- One of the four uprights of an overhead gantry for a robot arm; this one carries no cables.
- Stands on a foot flange and ends under a cap plate, 3,907 mm higher. Both plates are 400 mm square and centred on the column.
- M20 bolts pass through both plates, 165 mm from the centre lines; their heads are 30 mm across flats and need a spanner.
- When the drive brakes hard, each column takes 1.1 kN sideways at its top. The top may move by 2 mm at most, even if the frame above gives it no support against turning.
- Dry hall, painted machine.
- 40 a year.

Sway decides this part, not strength. I take a 260 mm square tube with 6 mm walls in S235. As a free cantilever it moves 1,125 × 3,907³ / (3 × 210,000 × 6.41×10⁷) = 1.7 mm. A 200 mm tube with the same wall would move 3.8 mm.

It can't grow much either. The bolt heads reach to within 148 mm of the centre and the tube's face is at 130 mm, which leaves 18 mm for the spanner.

The tube is sawn square to 3,907 mm and welded to both plates. It has no holes, and another hall height changes only the saw's stop, up to a tube of 4,150 mm. Sway grows with the cube of the length, so a longer one would move more than 2 mm and needs a thicker wall.

The part in CadQuery (millimetres):

```python
"""Column."""

import cadquery as cq

T19 = 19.05
T38 = 38.1
WALL = 6
TOP = 4300
COLUMN = 260
FOOT_Z = T19 + 2 * T38
BEAM_Z = TOP - COLUMN
HEAD_Z = BEAM_Z - 2 * T19

w = COLUMN
h = COLUMN
length = HEAD_Z - FOOT_Z
wall = WALL

outside = cq.Workplane("XY").rect(w, h).extrude(length).edges("|Z").fillet(2 * wall)
inside = cq.Workplane("XY").rect(w - 2 * wall, h - 2 * wall).extrude(length).edges("|Z").fillet(wall)

result = outside.cut(inside)
```
